This block joins every passage of a bottle-top burette. Zero is its face on the bottle's seal (42 mm outside, 25.6 inside); z is up, -y the front. The neck's bore is 30 mm.

- Below: suction valve, M10 x 1, in a hole that ends at z = 14, at (5.5, 3.5), its O-ring in an 8.6 mm bore; 4 mm return tube at (0, -4).
- Above: 24 mm glass cylinder standing at z = 43, with a 24 x 1.5 O-ring. An M32 x 1.5 ring pulls the drive onto the rim at z = 47.5; four lugs, 5.85 x 1.4 mm, key it.
- In the cylinder's floor, at (-5, -4): delivery valve, M8 x 0.75, 6 mm long, over a 3 mm ball and a 2.8 mm spring.
- Selector cone, 1:10, 8 mm at x = 0, along x at y = -4, z = 28.5. It joins delivery to the return or to a 7 mm nipple in front. An 8.8 mm spring round its thin end bears on the block at x = -11 and draws the cone home.
- Rear: M6 x 0.75 vent cap.

1 bar, 42 N of thrust; acids, alkalis, solvents. 1,500 a year.

Acids, alkalis and solvents all touch it, so it is solid PTFE, turned, with the cross passages drilled on the mill and the selector's seat bored to its taper.

The flange is 42 mm across like the seal, and a 26 mm spigot centres the seal and drops into the neck.

Liquid rises from the suction valve through a 3 mm hole at (5.5, 5.5). Shifted rearward like this, it passes the selector cone with 3.7 mm of wall. The delivery valve's bore drops straight to the cone, which opens to a 2 mm port in front and a 2.5 mm port down to the return tube. A separate 3 mm hole lets air into the bottle.

The cylinder's O-ring lies in a 26.4 mm groove, so its 1.5 mm cord is squeezed to 1.2 mm, or 20%. That groove leaves the thinnest ring under the M32 thread. The thrust pulls on it with 42 N / 167 mm² = 0.25 MPa, low enough for a material that creeps.

The part in OpenSCAD (millimetres):

```openscad
// Valve block.

$fn = 96;
eps = 0.01;

BLOCK_D = 32;
BLOCK_TOP = 47.5;
RELIEF = [29.6, 35.5, 38.5];
FLANGE_D = 42;
FLANGE_T = 3;
SPIGOT_D = 26;
SPIGOT_H = 2;
FLOOR = 43;
SOCKET_D = 24.4;
SOCKET_GROOVE = [26.4, 2];  // the groove holds the cylinder's O-ring
KEYWAY_W = 6;
KEYWAY_H = 1.5;  // four notches in the rim take the frame's lugs
PORT_Z = 28.5;
PLUG_Y = -4;
PLUG_D = 8;
PLUG_TAPER = 1 / 10;
PASSAGE_D = 3;
PORT_D = 2;
RETURN_PORT = 2.5;
INLET_AT = [5.5, 3.5];
RISER_AT = [5.5, 5.5];
VENT_AT = [0, 9];
RETURN_AT = [0, PLUG_Y];
OUTLET_AT = [-5, PLUG_Y];
INLET_M = [10, 1];
INLET_ROOF = 14;
INLET_GLAND = 8.6;
INLET_STEP = 9.7;
SEAT_M = [8, 0.75];
SEAT_Z = 36.8;
SEAT_BORE = 1.8;
CHAMBER_D = 4.2;
CHAMBER_FLOOR = 33.8;
SPRING_POCKET = [3.1, 1];
NIPPLE_BORE = 7;
NIPPLE_MOUTH = 8.2;
NIPPLE_FLOOR = 10.5;
VENT_M = [6, 0.75];
VENT_FLOOR = 7.5;
RETURN_D = 3.8;
RETURN_DEPTH = 8;
PLUG_ENDS = [-19, 26.3];
PLUG_HOLE = 9.2;
PLUG_SPRING_L = 8;
PLUG_SPRING_SEAT = PLUG_ENDS[0] + PLUG_SPRING_L;
NIPPLE_RING_Z = 12.8;

// A pin along z, d across at its start, that narrows toward its end by the draft.
module peg(d, start, end, draft = 0) {
    length = abs(end - start);
    translate([0, 0, start])
        rotate([end < start ? 180 : 0, 0, 0])
            cylinder(h = length, r1 = d / 2, r2 = d / 2 - length * tan(draft));
}

module make_tube(d, bore, length) {
    linear_extrude(length)
        difference() {
            circle(d = d);
            circle(d = bore);
        }
}

BLOCK = [
    [0, -SPIGOT_H], [SPIGOT_D / 2, -SPIGOT_H], [SPIGOT_D / 2, 0],
    [FLANGE_D / 2, 0], [FLANGE_D / 2, FLANGE_T], [BLOCK_D / 2, FLANGE_T],
    [BLOCK_D / 2, BLOCK_TOP - 1], [BLOCK_D / 2 - 1, BLOCK_TOP], [0, BLOCK_TOP]
];
// where the threads in the block end
INLET_TAP = 8;
SEAT_TAP = SEAT_Z + 1.2;
VENT_TAP = 10.8;

// The selector's cone.
module taper(start, end) {
    translate([0, 0, start])
        cylinder(h = end - start,
                 d1 = PLUG_D + PLUG_TAPER * start,
                 d2 = PLUG_D + PLUG_TAPER * end);
}

inlet_core = INLET_M[0] - INLET_M[1];
bottom = -SPIGOT_H - eps;
top = FLOOR + eps;

// place, diameter, start, end
upright = [
    [INLET_AT, INLET_M[0], bottom, INLET_TAP],
    [INLET_AT, INLET_GLAND, 0, INLET_ROOF],
    [RISER_AT, PASSAGE_D, INLET_ROOF - eps, top],
    [VENT_AT, PASSAGE_D, bottom, PORT_Z],
    [RETURN_AT, RETURN_D, bottom, RETURN_DEPTH - SPIGOT_H],
    [RETURN_AT, RETURN_PORT, 0, PORT_Z],
    [OUTLET_AT, SEAT_M[0], SEAT_TAP, top],
    [OUTLET_AT, SEAT_M[0] - SEAT_M[1], SEAT_Z, top],
    [OUTLET_AT, CHAMBER_D, CHAMBER_FLOOR + SPRING_POCKET[1], top],
    [OUTLET_AT, SPRING_POCKET[0], CHAMBER_FLOOR, top],
    [OUTLET_AT, SEAT_BORE, PORT_Z, top]
];

difference() {
    rotate_extrude() polygon(BLOCK);

    translate([0, 0, RELIEF[1]])
        make_tube(FLANGE_D + 2, RELIEF[0], RELIEF[2] - RELIEF[1]);

    // socket and its groove
    peg(SOCKET_D, FLOOR, BLOCK_TOP + eps);
    peg(SOCKET_GROOVE[0], FLOOR, FLOOR + SOCKET_GROOVE[1]);

    // keyways
    translate([0, 0, BLOCK_TOP - KEYWAY_H])
        linear_extrude(KEYWAY_H + eps) {
            square([FLANGE_D, KEYWAY_W], center = true);
            square([KEYWAY_W, FLANGE_D], center = true);
        }

    // inlet core with its conical end
    translate(INLET_AT)
        hull() {
            peg(inlet_core, 0, INLET_STEP);
            peg(inlet_core, INLET_STEP, INLET_STEP + 1, 59);
        }

    for (hole = upright)
        translate(hole[0]) peg(hole[1], hole[2], hole[3]);

    // selector plug
    translate([0, PLUG_Y, PORT_Z])
        rotate([0, 90, 0]) {
            taper(PLUG_SPRING_SEAT - 1, BLOCK_D);
            peg(PLUG_HOLE, PLUG_SPRING_SEAT, -BLOCK_D);
        }

    // outlet
    translate([0, 0, PORT_Z])
        rotate([90, 0, 0]) {
            peg(PORT_D, -PLUG_Y, BLOCK_D);
            peg(NIPPLE_BORE, NIPPLE_FLOOR, BLOCK_D);
            peg(NIPPLE_MOUTH, BLOCK_D / 2 + 0.01, NIPPLE_RING_Z, 30);
        }

    // vent
    translate([0, 0, PORT_Z])
        rotate([-90, 0, 0]) {
            peg(VENT_M[0] - VENT_M[1], VENT_FLOOR, BLOCK_D);
            peg(VENT_M[0], VENT_TAP, BLOCK_D);
        }
}
```
